A robot's elbow needs a cover over its motor side that also closes the top of the slot in which the forearm bends, and keeps fingers safe there. From the elbow's axis and the middle of the 48 mm slot, the motor's cheek has its outer face at 30 mm, with M3 threads 27 mm to the front and back and 23 mm up. The cheek is 6 mm thick and 64 mm wide, and narrows to 46 mm at its top, 46 mm up; the cover slides on over it from outside. The actuator behind it is 61 mm across and ends at 58 mm. The fork's root, 48 × 44 mm, begins 37.5 mm up. The forearm folds forward by 110° with up to 9 N m, and its front face is 24 mm from its own centre line. A soft switch strip, 44 × 7 × 4 mm, which trips at 3 N, must be mounted where the crook closes. The cover on the other side starts at -24.3 mm. Make 120 a year.

Without a switch the closing crook could squeeze a finger with 9 / 0.04 = 225 N, 40 mm from the axis. The strip's place therefore sets the shape. The cover's lip lies parallel to the fully bent forearm, 29 mm from its centre line: 24 mm of forearm, 4 mm of strip and 1 mm of air. The lip is solid, but it has to pass the cheek when the cover slides on, which leaves it only 5.3 mm wide. It backs the middle and the outer edge of the strip, while the inner 2 mm of the strip's 7 mm hang free. The lip is held only on the motor's side: 3 N at the strip's far end bend it by about 1.2 mm, at 10 MPa, which PA12 bears, so the strip still trips there. A 3 mm hole takes the strip's lead to the actuator. As the cover slides on, the strip's free edge would run 1.6 mm into the cheek. So the lead is connected first, and the strip is stuck onto the lip from the front once the cover is screwed on; it must be peeled off before the cover comes off again.

Sintered PA12 makes this hollow shape with its slanted lip in one piece and without tooling, and it is painted. The wall is 2.5 mm, but thins to 0.8 mm where it passes the front corner of the cheek's top, which is about the least that sinters well.

The outer side stands at 63 mm, which leaves 2.5 mm inside to the actuator's end. On the other side the cover crosses the slot and stops at -23.7 mm, which leaves a seam of 0.6 mm to the other cover. Two M3 screws sit in deep wells and clamp a 3 mm floor against the cheek, so their heads are out of the way. The root has 0.5 mm of clearance.

The model, in build123d:

```python
"""Elbow bridge cover."""

import functools
import math
from build123d import *

RANGES = {"shoulder pitch": (-30, 150), "shoulder roll": (0, 100), "arm twist": (-90, 90), "elbow": (0, 110), "wrist": (-90, 90), "claw": (-14, 25)}
CLEAR = {3: 3.4, 4: 4.5, 5: 5.5, 6: 6.6, 8: 9, 10: 10.5}
FORK, CHEEK_T = 24, 6  # FORK: half the gap between the cheeks
SHOULDER_ROOT = (-62, 10, 74)
SHOULDER_CHEEK = (42, 39)
ROOT_Z = (37.5, 62)
ROOT_W = 44
ELBOW_CHEEK = (46, 32)
SEAM = 0.3
WALL, BOSS_D, HEAD_HOLE, BOSS_FLOOR = 2.5, 9.6, 6.2, 3
ELBOW_W, ELBOW_R, ELBOW_TOP, ELBOW_CORNERS, ELBOW_EDGE = 126, 41, 49, (28, 19), 17
ELBOW_SCREWS = [(-27, 23), (27, 23)]
CROOK_STRIP = (44, 7, 4)
CROOK_REACH = 40
CROOK_GAP = 1
CROOK_LEAD = 1.5
FOREARM_RAMP = (24, 56, 82)
LINE = (1, 0.8)
ELBOW_LINE = 50
HANGING = (Align.CENTER, Align.CENTER, Align.MAX)


def sin(a):
    return math.sin(math.radians(a))


def cos(a):
    return math.cos(math.radians(a))


def facing(origin, normal):
    """An upright or leaning face; its y points up."""
    return Plane(origin, x_dir=Vector(0, 0, 1).cross(Vector(normal)).normalized(), z_dir=normal)


def holes(plane, spots, d, depth, mode=Mode.SUBTRACT):
    """Round holes into a face of the part being built; with Mode.ADD, bosses."""
    with Locations(plane), Locations(*spots):
        Cylinder(d / 2, depth, align=HANGING, mode=mode)


def slab(x=(-999, 999), y=(-999, 999), z=(-999, 1999)):
    """A block between limits."""
    return Solid.make_box(x[1] - x[0], y[1] - y[0], z[1] - z[0], Plane(origin=(x[0], y[0], z[0])))


def prism(outline, plane, start, end):
    """An outline drawn on a plane, run from start to end along its normal."""
    return Solid.extrude(plane.offset(start) * outline, plane.z_dir * (end - start))


def rounded(points, radii=()):
    """A polygon with its corners rounded."""
    outline = Face(Wire.make_polygon(points))
    for point, radius in zip(points, radii):
        if radius:
            outline = outline.fillet_2d(radius, [outline.vertices().sort_by_distance((*point, 0))[0]])
    return outline


@functools.cache
def elbow_skin(inset):
    r, high = ELBOW_R - inset, ELBOW_TOP - inset
    with BuildPart() as skin:
        with BuildSketch(Plane.YZ) as side:
            with BuildLine():
                Polyline((r, 0), (r, high), (-r, high), (-r, 0))
                ThreePointArc((-r, 0), (0, -r), (r, 0))
            make_face()
            for end, corner in zip((0, -1), ELBOW_CORNERS):
                fillet(side.vertices().group_by(Axis.Y)[-1].sort_by(Axis.X)[end], corner - inset)
        extrude(amount=ELBOW_W / 2 - inset, both=True)
        fillet(skin.edges().group_by(Axis.X)[0] + skin.edges().group_by(Axis.X)[-1], ELBOW_EDGE - inset)
    return skin.part


def cheek_outline(shoulder):
    if shoulder:
        (half, radius), reach = SHOULDER_CHEEK, -SHOULDER_ROOT[0]
        corners = [(half, reach), (-half, reach), (-half, reach - 18), (-radius, 0), (radius, 0), (half, reach - 18)]
    else:
        (reach, radius), half = ELBOW_CHEEK, ROOT_W / 2 + 1
        corners = [(half, reach), (-half, reach), (-radius, reach - 19), (-radius, 0), (radius, 0), (radius, reach - 19)]
    with BuildSketch() as outline:
        add(rounded(corners, (2, 2, 10, 0, 0, 10)))
        with BuildLine():
            ThreePointArc((-radius, 0), (0, -radius), (radius, 0))
            Line((radius, 0), (-radius, 0))
        make_face()
    return outline.face()


def screw_wells(plane, spots, deep, floor=BOSS_FLOOR):
    """Wells for M3 or tapping screws in bosses that end on a plane; the heads lie on its outer side."""
    holes(plane.offset(floor + 1), spots, CLEAR[3], floor + 1 + SEAM)
    holes(plane.offset(deep), spots, HEAD_HOLE, deep - floor)


def scribe(skin, axis, at):
    """A line round the cover being built, where a plane across x, y or z meets its skin."""
    wide, deep = LINE
    add(slab(**{axis: (at - wide / 2, at + wide / 2)}) - skin(deep), mode=Mode.SUBTRACT)


def crook_face():
    """The middle of the bridge's lip, which lies parallel to the fully bent forearm and looks at it."""
    bend, off = RANGES["elbow"][1], FOREARM_RAMP[0] + CROOK_GAP + CROOK_STRIP[2]
    along, across = Vector(0, -sin(bend), -cos(bend)), Vector(0, -cos(bend), sin(bend))
    return Plane(along * CROOK_REACH + across * off, x_dir=(1, 0, 0), z_dir=-across)


def crook_lead():
    """y and z at which the lead leaves the end of the switch strip."""
    return tuple(crook_face().offset(CROOK_STRIP[2] / 2).origin)[1:]


s = 1

plate = facing((s * (FORK + CHEEK_T), 0, 0), (s, 0, 0))
bend = RANGES["elbow"][1]
clear, heel = FOREARM_RAMP[0] + CROOK_GAP + CROOK_STRIP[2], -20
lip = [(-60, (clear - 60 * cos(bend)) / sin(bend)), (0, clear / sin(bend))]
slot = rounded([*lip, (0, heel), (60, heel), (60, -60), (-60, -60)])
with BuildPart() as room:
    add(elbow_skin(WALL))
    for k in (-1, 1):
        add(slab(x=sorted((k * FORK, k * (FORK + WALL)))), mode=Mode.SUBTRACT)
    add(slab((-FORK, FORK), (-99, 0)), mode=Mode.SUBTRACT)  # the lip is solid
    add(prism(Face(cheek_outline(False).outer_wire().offset_2d(0.6)), Plane.YZ, -FORK - CHEEK_T, FORK + CHEEK_T))
    with BuildPart(mode=Mode.SUBTRACT):
        holes(plate.offset(40), ELBOW_SCREWS, BOSS_D - 1, 40, Mode.ADD)
with BuildPart() as cover:
    add(elbow_skin(0))
    add(slab(x=(SEAM - FORK, 99) if s > 0 else (-99, -FORK - SEAM)), mode=Mode.INTERSECT)
    add(room.part, mode=Mode.SUBTRACT)
    add(prism(slot, Plane.YZ, -FORK, FORK), mode=Mode.SUBTRACT)
    add(slab((-FORK - 0.5, FORK + 0.5), (-ROOT_W / 2 - 0.5, ROOT_W / 2 + 0.5), (ROOT_Z[0] - 0.5, 99)), mode=Mode.SUBTRACT)
    if s > 0:
        scribe(elbow_skin, "x", ELBOW_LINE)
        holes(Plane.YZ.offset(FORK + WALL), [crook_lead()], 2 * CROOK_LEAD, WALL)
    screw_wells(plate, ELBOW_SCREWS, 40)

result = cover.part
```
